Hot air and oil shoot down into a compressor's oil vessel. This part must turn the jet sideways, so that it circles along the vessel's wall and the oil runs down there.

- Datum: the centre of the steel lid's underside; the lid is 20 mm thick. Angles run anticlockwise, seen from above.
- Inlet: 19 mm bore, 63 mm from the centre, at 85°.
- Room: between a central tube of 80 mm outside and the vessel's 162 mm bore.
- Keep clear of the oil filler at 337° and the safety valve at 167°, both about 65 mm out.
- The oil's surface lies 160 mm down.
- Worst flow: 10 l/min of oil with 170 l/min of hot air at 4 bar, 0.16 kg/s together.
- Always wet with oil, up to 110 °C. Nothing may come loose into the oil.
- 800 a year.

To make the jet circle, it needs a floor below and a wall on one side. One folded piece of 3 mm S235 gives both: a floor that spans 100° of the ring, and a 30 mm wall at its end. The wall's top edge is welded to the lid, and 3 mm sheet stands an arc weld to such a thick plate.

With the wall at 120°, the floor reaches back to 20°. The inlet then blows onto it, and both the filler and the safety valve stay free.

The floor runs from 42 to 79 mm from the centre. That leaves 2 mm to the tube and to the vessel, where oil can drain. Between floor and lid 27 mm stay open.

The jet leaves its bore at 0.003 m³/s / 284 mm² = 11 m/s and pushes with 0.16 · 11 = 1.8 N, so the wall alone can carry the floor.

The steel stays bare. Oil keeps it from rusting, and there is no paint to flake off.

The model, in build123d:

```python
"""Deflector. A floor under the inlet, between skirt and shell, with a wall at its back: it sends the jet round the shell, where the oil runs down. Origin under the lid. Drawn with the wall at 0°: turned 120° anticlockwise, seen from above, it comes to its place."""

from math import sqrt
from build123d import *

X, Y, Z = Vector(1, 0, 0), Vector(0, 1, 0), Vector(0, 0, 1)
STRAP_T = 3
VESSEL_D = 170
SWIRL_R = (42, 79)
SWIRL_H = 30
SWIRL_ARC = 100


def flange(a, b, out, up, t, leg, wings=(0, 0)):
    """A square bend of inside radius t round the outside corner a-b. The sheet arrives along out and leaves along up; wings lengthen the leg past a and b."""
    a, b = Vector(a), Vector(b)
    along, length = (b - a).normalized(), (b - a).length
    with BuildSketch(Plane(a, out, out.cross(up))) as bend:
        with Locations((-2 * t, 2 * t)):
            Circle(2 * t)
            Circle(t, mode=Mode.SUBTRACT)
            Rectangle(2 * t, 2 * t, align=(Align.MIN, Align.MAX), mode=Mode.INTERSECT)
    extrude(bend.sketch, length, dir=along)
    with BuildSketch(Plane(a - along * wings[0] + up * 2 * t, out, out.cross(up))) as flat:
        Rectangle(t, leg - 2 * t, align=(Align.MAX, Align.MIN))
    extrude(flat.sketch, length + sum(wings), dir=along)


(inside, outside), t = SWIRL_R, STRAP_T
with BuildPart() as p:
    with BuildSketch(Plane.XY.offset(-SWIRL_H)):
        Circle(outside)
        Circle(inside, mode=Mode.SUBTRACT)
        Polygon((0, -2 * t), *[(X * VESSEL_D).rotate(Axis.Z, -SWIRL_ARC * k) for k in (1, 0.5)], (VESSEL_D, -2 * t), align=None, mode=Mode.INTERSECT)
    extrude(amount=t)
    flange(*[(sqrt(r**2 - (2 * t) ** 2), 0, -SWIRL_H) for r in SWIRL_R], Y, Z, t, SWIRL_H)

result = p.part
```
